An operator sets how hard the feeder grips its hose by turning two of these, each on a fixed M6 stainless stud with 1 mm pitch.

Heights are from the hose axis. At the normal setting you press down on a spring stop at 90 mm. The stop can be bored to suit you, but the spring's inside is only 18 mm. The stud ends at 109.5 mm and can't be longer. The hood's top is at 100 mm, with a hole cut to suit you.

From the normal setting the nut must rise 18 mm to free the spring, then 11 mm more to let a coupling through, and still be safely on the stud. Force is 695 N, at most 1,120 N. He has a 13 mm socket, wet gloves and no gauge, and sets the grip with the hood on. Before he frees the spring he must unlatch the hood: the stop is 27 mm across, too wide for the hood's hole, and after 8.5 mm it would press the spring's force on the hood from below. 80 a year.

An ordinary nut on the stop would be at 119 mm after 29 turns, well off the stud. So the thread moves down inside the spring. A 10 mm shank hangs 22 mm below the bearing face, with 14 mm of M6 at its foot; above that the bore is 6.6 mm clear. After 29 turns the thread begins at 97 mm and still holds 12.5 mm of stud.

The 18 mm shoulder presses on the stop and is 10 mm high, so at the normal setting its top is flush with the hood. That is the gauge: the operator sees or feels it. Above it stands a 13 mm hexagon, 7 mm high, within reach of the socket.

It is turned from brass, which does not gall on a stainless stud, and nickel-plated. At 1,120 N the thread's shear is under 10 MPa. The hexagon is milled in the same piece.

The model, in build123d:

```python
"""Grip nut. Its bearing face lies on z = 0, which is 90 above the hose's axis at the normal setting. Set with a 13 mm socket, with the hood on. With its shoulder flush with the hood a wet hose slips at 490 N. Its thread lies at the foot of a shank inside the spring:
with the hood unlatched, 18 turns free the spring and 11 more let a coupling pass by hand, with 12 of the thread still on the stud."""

import math
from build123d import *

Z = Vector(0, 0, 1)
CUT = Mode.SUBTRACT
LEAD_IN = 0.5  # chamfer on turned edges and on the mouths of seats
CLEAR = {3: 3.4, 4: 4.5, 5: 5.5, 6: 6.6, 8: 9, 10: 11}
GRIP_NUT = (18, 10)
GRIP_HEXAGON = (13, 7)
GRIP_SHANK, GRIP_THREAD = (10, 22), 14


def frame(at, way=Z, across=None):
    return Plane(origin=at, z_dir=way, x_dir=across).location


def ring_of(d, angles, z=0, about=(0, 0)):
    return [(about[0] + d / 2 * math.cos(math.radians(a)), about[1] + d / 2 * math.sin(math.radians(a)), z) for a in angles]


def rod(d, length, spots=((0, 0, 0),), way=Z, mode=Mode.ADD):
    with Locations(*[frame(spot, way) for spot in spots]):
        Cylinder(d / 2, length, align=(Align.CENTER, Align.CENTER, Align.MIN), mode=mode)


def taper(d0, d1, length, spots=((0, 0, 0),), way=Z, mode=Mode.ADD):
    with Locations(*[frame(spot, way) for spot in spots]):
        Cone(d0 / 2, d1 / 2, length, align=(Align.CENTER, Align.CENTER, Align.MIN), mode=mode)


def drill(d, depth, spots, way=-Z):
    rod(d, depth, spots, way, CUT)


def seat(d, depth, spots, way=-Z):
    """A bore that fits, with its lead-in."""
    drill(d, depth, spots, way)
    taper(d + 2 * LEAD_IN, d, LEAD_IN, spots, way, CUT)


def outline(corners, plane=Plane.XY):
    """A sketch through corners (u, v) or (u, v, radius)."""
    with BuildSketch(plane) as sketch:
        points = [c[:2] for c in corners]
        turning = sum(a[0] * b[1] - a[1] * b[0] for a, b in zip(points, points[1:] + points[:1]))
        Polygon(*(points if turning > 0 else points[::-1]), align=None)
        for u, v, radius in (c for c in corners if len(c) == 3 and c[2]):
            fillet(sketch.vertices().sort_by_distance((u, v, 0))[0], radius)
    return sketch.sketch


def turned(outside, inside=None, edge=LEAD_IN):
    """Revolves about z. A contour is its first z, then a row (d, z) for each step or (d, d, z) for each cone. Square edges are chamfered."""

    def points(rows):
        z, out = rows[0], []
        for *d, end in rows[1:]:
            out += [Vector(d[0] / 2, z), Vector(d[-1] / 2, end)]
            z = end
        return out

    ring = points(outside) + points(inside or [outside[0], (0, outside[-1][-1])])[::-1]
    ring = [p for p, q in zip(ring, ring[1:] + ring[:1]) if (p - q).length > 1e-6]
    corners = []
    for a, b, c in zip(ring[-1:] + ring, ring, ring[1:] + ring[:1]):
        u, v = b - a, c - b
        square = b.X > 0 and u.cross(v).Z > 0 and abs(u.dot(v)) < 1e-6 and min(u.length, v.length) > 3.7 * edge > 0
        corners += [b - u.normalized() * edge, b + v.normalized() * edge] if square else [b]
    revolve(outline([(p.X, p.Y) for p in corners], Plane.XZ), Axis.Z)


def hexagon(flats, z0, z1, mode=Mode.ADD):
    extrude(outline([p[:2] for p in ring_of(flats / math.cos(math.pi / 6), range(0, 360, 60))], Plane.XY.offset(z0)), z1 - z0, mode=mode)


high, long = GRIP_NUT[1] + GRIP_HEXAGON[1], GRIP_SHANK[1]
with BuildPart() as nut:
    turned([-long, (GRIP_SHANK[0], 0), GRIP_NUT])
    hexagon(GRIP_HEXAGON[0], GRIP_NUT[1], high)
    seat(6, GRIP_THREAD, [(0, 0, -long)], Z)
    seat(CLEAR[6], high + long - GRIP_THREAD, [(0, 0, high)])

result = nut.part
```
